- Top of an outrunner motor's turning bell; it joins magnet ring, shaft and propeller.
- Datum: motor axis, on the shaft's collar, where the cap rests; z up.
- Shaft: 2.02 mm across, up to z 2.1.
- Steel ring: bore 16.2 mm, outside 18.2 mm, its top at z 1.0. It comes on from below and needs a stop.
- Twelve magnets inside the ring, 0.9 mm thick, each spanning 24°, with tops at z −0.3, to be evenly spaced.
- Propeller hub: 9.8 mm across, seated at z 2.4, with two M2 screws 5 mm apart that reach 2 mm down.
- Still windings below, from 4.3 mm radius outwards, rise to z 0.2. They need cooling air.
- Magnets run 0.18 mm from the stator.
- 33 mN·m peak torque, 3.5 N lift, up to 38,000 rpm, outdoors.
- Yearly number: 4,000.

Running true at 38,000 rpm with a 0.18 mm gap means that the shaft's bore and the ring's seat must be concentric. I turn both in 7075-T6, which keeps the spinning mass low. The shaft presses into a 2.00 mm bore with 0.02 mm of interference; the ring presses on a 16.25 mm rim with 0.05 mm.

Hub and rim are joined by four spokes 2 mm wide, with windows milled between them for air. The spokes' ends reach out over the ring and are its stop. At peak torque each carries about 33 / (4 × 4.5) = 1.8 N at the hub.

The hub is 2.4 mm thick, which gives the propeller screws their 2 mm of thread. Outside 3.9 mm radius the underside is raised to z 0.6, so it clears the windings by 0.4 mm. Twelve teeth, 0.7 mm wide, hang from the rim and space the magnets.

CAD program (CadQuery, mm):

```python
"""Bell cap. Heights count from the motor's foot: the brief's datum, on the shaft's collar, is at z 9.6 here."""

import cadquery as cq

M2 = 2
BELL_D, BELL_Z, BELL_H, BELL_CHAMFER = 18.2, 4.4, 6.2, 0.15
RING_WALL = 1  # carries the magnets' flux from pole to pole below the steel's knee
BELL_BORE = BELL_D - 2 * RING_WALL
BELL_TOP = BELL_Z + BELL_H
MAGNETS = 12
MAGNET_T = 0.9
CAP_RIM_H, CAP_RIM_BORE, CAP_HUB_D, CAP_TOP, CAP_UNDER = 1.3, 14.4, 9, 12, 9.6
CAP_NAVE_D, CAP_FLOOR = 7.8, 10.2
CAP_TOOTH_W, CAP_TOOTH_H = 0.7, 0.8  # the teeth under the rim space the magnets
SPOKE_W, SPOKE_END_H, WINDOW_CORNER = 2, 0.7, 0.8  # the spokes' ends are the ring's shoulder
RING_PRESS = 0.05
LEAD_IN = 0.3
SHAFT_CHAMFER = 0.15
SHAFT_D = 2
PROP_SCREWS = 5


def cap_windows(reach=CAP_RIM_BORE / 2):
    """The room between the four spokes, from the hub out to reach."""
    sketch = (
        cq.Sketch()
        .circle(reach)
        .circle(CAP_HUB_D / 2, mode="s")
        .rect(3 * reach, SPOKE_W, mode="s")
        .rect(SPOKE_W, 3 * reach, mode="s")
    )
    return (
        cq.Workplane("XY")
        .placeSketch(sketch)
        .extrude(CAP_TOP)
        .edges("|Z")
        .fillet(WINDOW_CORNER)
        .rotate((0, 0, 0), (0, 0, 1), 45)
    )


rim, bore, lead, seat = (BELL_BORE + RING_PRESS) / 2, SHAFT_D / 2, LEAD_IN, BELL_TOP - CAP_RIM_H
section = [
    (bore, CAP_UNDER + SHAFT_CHAMFER),
    (bore + SHAFT_CHAMFER, CAP_UNDER),
    (CAP_NAVE_D / 2, CAP_UNDER),
    (CAP_NAVE_D / 2, CAP_FLOOR),
    (CAP_RIM_BORE / 2, CAP_FLOOR),
    (CAP_RIM_BORE / 2, seat - CAP_TOOTH_H),
    (rim - lead, seat - CAP_TOOTH_H),
    (rim, seat - CAP_TOOTH_H + lead),
    (rim, BELL_TOP),
    (BELL_D / 2, BELL_TOP),
    (BELL_D / 2, BELL_TOP + SPOKE_END_H),
    (CAP_HUB_D / 2, CAP_TOP),
    (bore, CAP_TOP),
]
windows, sectors = cap_windows(), cap_windows(BELL_D / 2 + 2)

teeth = (
    cq.Workplane("XY", origin=(0, 0, seat))
    .polarArray(rim, 0, 360, MAGNETS)
    .rect(4 * MAGNET_T, CAP_TOOTH_W)
    .extrude(-CAP_TOOTH_H)
)
magnet_room = (
    cq.Workplane("XY", origin=(0, 0, seat))
    .circle(BELL_D / 2)
    .extrude(-CAP_TOOTH_H)
    .cut(teeth)
)
screw_holes = (
    cq.Workplane("XY")
    .pushPoints([(0, -PROP_SCREWS / 2), (0, PROP_SCREWS / 2)])
    .circle(M2 / 2)
    .extrude(CAP_TOP)
)

cap = (
    cq.Workplane("XZ")
    .polyline(section)
    .close()
    .revolve(360, (0, 0, 0), (0, 1, 0))
    .cut(sectors.translate((0, 0, BELL_TOP - BELL_CHAMFER)))
    .cut(windows)
    .cut(magnet_room)
    .cut(screw_holes)
)

result = cap
```
